This part closes a 7.1 kg bench mixer from below and gives two hands their hold for carrying it, 35 N each. Positions being x, y (rearward) and height in mm from the upright shaft and the bench, it supports a steel chassis, 214 x 314 x 5, underside at 26, with 7.8 holes at (-98, -75) and (98, 30); the feet, bolted to the chassis on 8 mm sleeves at (±96, -164) and (±100, 127), touch the belly at 20; and the upper housing's seam, 296 x 440 in plan, lies at 38 in front and 79 at the sides, with screw posts ending at (±84, -211, 52), (±130, -38, 84) and (±132, 128, 70). Spills run down its outside, it is wiped with 70% ethanol, the sound of a buzzer at y -214 and 9.5 W of heat must get out, and 2,000 are needed a year.

Curved sides, hand holds and screw posts in one piece justify an injection mould at 2,000 a year. The material is ABS, with 3 mm walls and posts tapered 1° for release.

- **Hands:** arched recesses rise to about 66 mm above the bench and are about 25 mm deep under their roofs.
- **Chassis:** it lies on six pads, 3 mm above the floor. Four are bored 9.2 mm, so the feet's sleeves pass through and seat on the steel. Two carry 7 mm pilots that place the chassis. They end 0.5 mm below its top face, so the screws there clamp the plate.
- **Case screws:** six posts are hollow from below up to a 3 mm web, so short screws reach the upper housing.
- **Seam:** a 2 mm lip stands behind the upper wall, and running liquid would have to climb it.
- **Vents:** slots about 3 mm wide face down, front and rear, away from spills.

The part in CadQuery (millimetres):

```python
"""Lower housing."""

import math
import cadquery as cq

WALL = 3  # mouldings
BELLY = 20
SEAM = [(0, -260, 38), (37, -256, 38), (65, -246, 38), (92.5, -228, 38.5), (115.5, -204.5, 39.5), (132, -182, 41.5), (140, -166, 43.5), (141.5, -150, 47), (142, -131, 52), (142, -96, 62.5), (143, -60, 73),
        (144, -21, 79), (144.5, 19, 79.5), (146, 60, 75), (147.5, 93, 68), (148, 117, 58.5), (147.5, 143, 45), (139, 162, 41), (114, 174, 40), (60, 179, 40), (0, 180, 40)]
STEPS = [0.0]  # along the seam, from point to point
for a, b in zip(SEAM, SEAM[1:]):
    STEPS.append(STEPS[-1] + math.dist(a, b))
ROUNDING = [(0, 0), (0.4, 0.15), (0.9, 0.3), (1.6, 0.45), (2.6, 0.6), (4.4, 0.74), (7.5, 0.86), (12.5, 0.945), (22, 1)]  # inset, share of the height
HULL_HALF_W, HULL_HALF_L, HULL_Y = 148, 220, -40
LIP = 2
ARCH = [(-177, 15), (-143, 29), (-90, 47), (-40, 61), (0, 65), (35, 62), (70, 50), (99, 30), (114, 15)]  # y, z of the hand recess
ARCH_X = 113
CASE_SCREWS = [(s * x, y, z) for x, y, z in ((84, -211, 52), (130, -38, 84), (132, 128, 70)) for s in (-1, 1)]  # where the posts meet
FEET = [(s * x, y) for x, y in ((96, -164), (100, 127)) for s in (-1, 1)]
VENTS = [(8 * k, y) for k in range(-5, 6) for y in (-214, 147)]  # under the buzzer and the rear
SLEEVE_D = 8
CHASSIS_Z, CHASSIS_T = 26, 5
PILOTS = [(-98, -75), (98, 30)]
PILOT_D = 7


def tan(degrees):
    return math.tan(math.radians(degrees))


def peg(d, length, draft=1):
    """A drafted round from z = 0, where it is d across, to z = length; a negative draft narrows it."""
    return cq.Solid.makeCone(d / 2, d / 2 + abs(length) * tan(draft), abs(length), cq.Vector(0, 0, 0), cq.Vector(0, 0, length))


def pegs(points, z, d, length, draft=1):
    """The same peg at each of the points, raised by z."""
    one = peg(d, length, draft)
    return cq.Workplane("XY").pushPoints(points).eachpoint(lambda place: one.moved(place), True).translate((0, 0, z))


def half_ring(points):
    speed = points[1].x / SEAM[1][0]
    return cq.Edge.makeSpline(points, [cq.Vector(speed, 0, 0), cq.Vector(-speed, 0, 0)], parameters=STEPS, scale=False)


def ring(points):
    edge = half_ring(points)
    return cq.Wire.assembleEdges([edge, edge.mirror("YZ")])


def seam(inset, rise=0, level=None):
    """The seam's points moved inward and up, or laid flat at a level."""
    plan = half_ring([cq.Vector(x, y, 0) for x, y, _ in SEAM])
    return [
        cq.Vector(x, y, z + rise if level is None else level) + cq.Vector(0, 0, inset).cross(plan.tangentAt(step, "parameter"))
        for step, (x, y, z) in zip(STEPS, SEAM)
    ]


def contours(wall=0):
    """Rings of points from the seam down to the belly."""
    rows = []
    for inset, share in ROUNDING:
        rows.append([
            cq.Vector(x * (1 - inset / HULL_HALF_W), HULL_Y + (y - HULL_Y) * (1 - inset / HULL_HALF_L), z + share * (BELLY - z))
            for x, y, z in SEAM
        ])
    if not wall:
        return rows
    inner = []
    for before, row, after in zip(rows[:1] + rows, rows, rows[1:]):
        line = half_ring(row)
        inner.append([
            p + line.tangentAt(step, "parameter").cross(b - a).normalized() * wall
            for step, a, p, b in zip(STEPS, before, row, after)
        ])
    return [*inner, [p + cq.Vector(0, 0, wall) for p in rows[-1]]]


def skin(rows, ruled=False):
    """The open faces through rings of points, of which the first is not flat and so stays uncapped."""
    return cq.Solid.makeLoft([ring(row) for row in rows], ruled).Faces()


def hull(wall=0):
    """The solid within the contours, closed by ruled faces through the skirt's rings, of which the last is flat."""
    smooth = contours(wall)
    if wall:
        skirt = [seam(2, level=100)]
    else:  # from the seam inward: the lip
        skirt = [seam(1.75), seam(1.85, LIP), seam(6, LIP), seam(7, level=96)]
    ends = [cq.Face.makeFromWires(ring(row)) for row in (skirt[-1], smooth[-1])]
    shell = cq.Shell.makeShell([*skin(smooth), *skin([smooth[0], *skirt], ruled=True), *ends])
    return cq.Workplane(obj=cq.Solid.makeSolid(shell))


def arches(wall=0):
    sections = []
    for x, lean, size in ((ARCH_X - wall, 0.1, 0.95), (156, 0, 1.06)):
        line = cq.Edge.makeSpline([cq.Vector(y, z - ARCH[0][1], 0) * size for y, z in ARCH])
        bow = [line.positionAt(k / 10) + cq.Vector(0, 0, wall).cross(line.tangentAt(k / 10)) for k in range(11)]
        plane = cq.Plane((x, 0, ARCH[0][1]), (0, 1, 0), (1, 0, -lean))
        sections.append(cq.Workplane(plane).spline(bow).close().val())
    return cq.Workplane(obj=cq.Solid.makeLoft(sections, True)).mirror("YZ", union=True)


def arch_mouth(edge):
    """Whether an edge lies where a hand recess opens through the belly or the side."""
    box = edge.BoundingBox()
    return abs(box.center.x) > ARCH_X - 3 and (box.xlen > 10 or box.zmax < BELLY + 1)


def lower_outside():
    stub = peg(5.5, -4.5, -1).translate(cq.Vector(0, HULL_Y, BELLY + 1))  # of the sprue
    return hull().cut(arches()).edges().filter(arch_mouth).fillet(4).union(stub)


def lower_room():
    return (
        hull(WALL)
        .cut(arches(WALL))
        .cut(pegs(CASE_SCREWS, 0, 13, -70))
        .cut(pegs(FEET, CHASSIS_Z, SLEEVE_D + 6.5, -5, 3))  # pads under the chassis
        .cut(pegs(PILOTS, CHASSIS_Z, PILOT_D + 3.5, -5, 3))
        .cut(pegs(PILOTS, CHASSIS_Z, PILOT_D, CHASSIS_T - 0.5, -1))
        .union(pegs(PILOTS, CHASSIS_Z + CHASSIS_T, 2.8, -9.2, -0.5))
    )


vents = (
    cq.Workplane("XY", origin=(0, 0, BELLY - 1))
    .pushPoints(VENTS)
    .slot2D(16, 3, 90)
    .extrude(WALL + 2, taper=4)
)

housing = (
    lower_outside()
    .cut(lower_room())
    .cut(pegs(CASE_SCREWS, -WALL, 8.5, -70))
    .cut(pegs(CASE_SCREWS, 0.5, 4.3, -WALL - 1, 3))
    .cut(vents)
    .cut(pegs(FEET, CHASSIS_Z + 1, SLEEVE_D + 1.2, -8))
)

result = housing
```
